The electrical box on a mower is closed at its left end by this part, 300 a year, which also lets in cooling air and carries the charging socket. From the box's lower front corner, the tray and cover that it closes reach 211 mm back and 242 up, with the upper rear corner sloped from 96 mm back at the top to 163 up at the rear; the cover lifts off and lies between the two ends. A bought filter, 94 mm square with four M4 screws on an 82.5 mm square, is centred 67 back and 106 up and feeds an 80 mm fan opposite; the socket needs a 22 mm hole at 57 back and 203 up, with M4 screws 20 mm before and behind. Rain, dust and a hose reach it from outside.

It carries little load, so it is a flat sheet. I take 1.9 mm DC01, laser cut in one pass with all its holes and tumbled, since hands reach its edges. It is welded to the tray and coated with it.

The outline follows the box's section but stands 1 mm proud at the top, slope and rear. The cover's cut ends there then sit behind a rim instead of catching on clothes or branches. The three upper corners are rounded at 2 to 3 mm; the lower rear one stays square, to hide the cover's own. At the front the cover's lip hooks 2 mm ahead of this sheet, so the lip's end, 16 mm high, stays bare, and its edges have to be brushed blunt.

The air hole is 80 mm across, as wide as the fan opposite, so that the plate does not throttle it. Its edge lies 18 mm inside the screws, well covered by the filter. The filter's top edge ends at 153 mm, and the socket's hole starts at 192, so each can be taken off without touching the other. All six screw holes are 4.5 mm, for M4.

The model, in OpenSCAD:

```openscad
// Filter end. x runs rearward and y up; the box's lower front corner is at x = 397, y = 284, and the inner face at z = 0.

$fn = 180;

PANEL = 1.9;
CLEAR_4 = 4.5;  // clearance hole
FRAME_REAR = 397;
BOX_FRONT = FRAME_REAR;
BOX_REAR = 608;
BOX_LOW = 284;
BOX_TOP = 526;
SLOPE_X = 493;
SLOPE_Z = 447;
VENT_X = 464;
VENT_Z = 390;
FILTER_PITCH = 82.5;
SOCKET_AT = [454, 487];
SOCKET_PITCH = 40;
ARC_STEPS = 16;
eps = 0.1;

function unit(v) = v / norm(v);

// The arc of a radius that rounds the convex corner at p, between its neighbours a and b, counterclockwise.
function corner_arc(a, p, b, radius) =
    let (
        u = unit(a - p),
        v = unit(b - p),
        half = acos(u * v) / 2,
        centre = p + unit(u + v) * radius / sin(half),
        start = atan2(-u[1], -u[0]) - 90,
        turn = 180 - 2 * half
    )
    [for (i = [0 : ARC_STEPS])
        let (angle = start + turn * i / ARC_STEPS)
        centre + radius * [cos(angle), sin(angle)]];

// A flat convex shape through corners [u, v, radius], counterclockwise; radius 0 leaves a corner sharp.
module outline(corners) {
    n = len(corners);
    flat = [for (c = corners) [c[0], c[1]]];
    polygon([for (i = [0 : n - 1])
        each corners[i][2] > 0
            ? corner_arc(flat[(i + n - 1) % n], flat[i], flat[(i + 1) % n], corners[i][2])
            : [flat[i]]]);
}

// Round holes right through the panel.
module holes(points, diameter) {
    for (p = points)
        translate([p[0], p[1], -eps])
            cylinder(h = PANEL + 2 * eps, d = diameter);
}

function square_of(pitch) =
    [for (u = [-1, 1], v = [-1, 1]) [VENT_X + u * pitch / 2, VENT_Z + v * pitch / 2]];

SOCKET_SCREWS = [for (way = [-1, 1]) [SOCKET_AT[0] + way * SOCKET_PITCH / 2, SOCKET_AT[1]]];

// In x and height; its top, slope and rear edges stand 1 mm proud of the cover.
module box_end() {
    outline([
        [BOX_FRONT, BOX_LOW, 0],
        [BOX_REAR + 1, BOX_LOW, 0],
        [BOX_REAR + 1, SLOPE_Z + 0.5, 3],
        [SLOPE_X + 0.3, BOX_TOP + 1, 3],
        [BOX_FRONT, BOX_TOP + 1, 2]
    ]);
}

module filter_end() {
    difference() {
        linear_extrude(height = PANEL) box_end();
        holes([[VENT_X, VENT_Z]], 80);
        holes([SOCKET_AT], 22);
        holes(concat(square_of(FILTER_PITCH), SOCKET_SCREWS), CLEAR_4);
    }
}

filter_end();
```
